Operators load a conveyor lane that runs into a machine with moving arms. The stretch outside needs a roof and sides that keep hands away but let people see the work.

Datum: lane middle, cabinet front, belt's top; x right, y into the cabinet, z up (mm).

- The arms come no nearer than y = 365. The mouth must be 850 from them.
- Above: a rail's underside at z = 145, with an M6 slot along y = 20.
- Right: a rail's outer face at x = 200, with an M6 slot at z = -5, ending at y = -345.
- Left: a plate's face at x = -194, with an M6 thread at y = -420, z = 75.
- Lower guards, in line with the sides, end at z = 25 on the left and -85 on the right. Slots over them: 20 at most.
- Lane parts reach x = ±150, and 176 on the right below z = -35; units are 80 high.
- 5 a year.

The distance to the arms sets the length: 850 - 365 puts the mouth at y = -485. Another 35 mm lies under the cabinet's rail for two screws, which makes 520 mm. The side faces at -194 and 200 give a width of 397 mm over a 3 mm sheet.

I use clear PET, cut by laser and bent hot along two lines with a 4 mm inner radius. One piece then forms roof and both sides, and needs no mould.

The legs differ because the lower guards do. The left one is 105 mm and ends at z = 40, 15 mm above its guard. The right one is 220 mm, reaches down past the rail and ends 10 mm above its guard. Each leg has one screw hole at y = -420, near the mouth, where a sheet held only at the cabinet would swing. Under the bare roof the mouth would be 142 mm high, 22 more than ISO 13857 allows at 850 mm from the arms. So it has a lip: a strip of the same PET sheet, 25 mm high, glued across under the roof at the mouth, from bend to bend. That leaves 117 mm over the belt, and 37 over the units.

The model, in OpenSCAD:

```openscad
/*
Left hood, drawn upside down: z runs down from the roof's top face, and y out toward the mouth.

The origin is the middle of that face, at x = 4.5, y = -225, z = 145 from the brief's datum.
*/

$fn = 96;
eps = 0.1;

CLEAR_6 = 6.6;  // ISO 273, medium

MID = 40;  // profiles with 8 mm slots
SMALL = 30;
FRONT_Y = MID / 2;
RAIL_Z = 1125;
PANE = 3;
HOOD_WIDTH = 397;
HOOD_OUT = 485;
HOOD_IN = 35;
HOOD_LEGS = [105, 220];
HOOD_BOLTS = 140;
HOOD_STAY_Y = -420;
HOOD_STAY = 80;  // from hole to hole
HOOD_Z = RAIL_Z - SMALL / 2;
HOOD_Y = (HOOD_IN - HOOD_OUT) / 2;
HOOD_LIP = 25;  // hangs under the roof at the mouth, and leaves 117 over the belt; ISO 13857 allows 120 at 850 from the arms
GUARD_Z = 960;

thick = PANE;
radius = 4;
bend = radius + thick;
length = HOOD_OUT + HOOD_IN;
out = HOOD_WIDTH / 2;
mouth = length / 2;

// A leg on the +x side with its bend, in section
module flange(high) {
    translate([out - bend, bend])
        intersection() {
            difference() {
                circle(bend);
                circle(radius);
            }
            translate([0, -bend]) square(bend);
        }
    translate([out - thick, bend]) square([thick, high - bend]);
}

module section() {
    translate([bend - out, 0]) square([2 * (out - bend), thick]);
    mirror([1, 0]) flange(HOOD_LEGS[0]);
    flange(HOOD_LEGS[1]);
}

// A hole through a leg; side is -1 or 1
module leg_hole(side, z) {
    translate([side * (out - thick / 2), HOOD_Y - HOOD_STAY_Y, z])
        rotate([0, 90, 0])
            cylinder(d = CLEAR_6, h = thick + 2 * eps, center = true);
}

difference() {
    union() {
        rotate([90, 0, 0])
            linear_extrude(length, center = true)
                section();

        // the lip, a strip glued on between the bends
        translate([bend - out, mouth - thick, 0])
            cube([2 * (out - bend), thick, thick + HOOD_LIP]);
    }

    leg_hole(-1, HOOD_Z - GUARD_Z - HOOD_STAY);
    leg_hole(1, HOOD_Z - GUARD_Z);

    for (k = [-1, 1])
        translate([k * HOOD_BOLTS, HOOD_Y - FRONT_Y, -eps])
            cylinder(d = CLEAR_6, h = thick + 2 * eps);
}
```
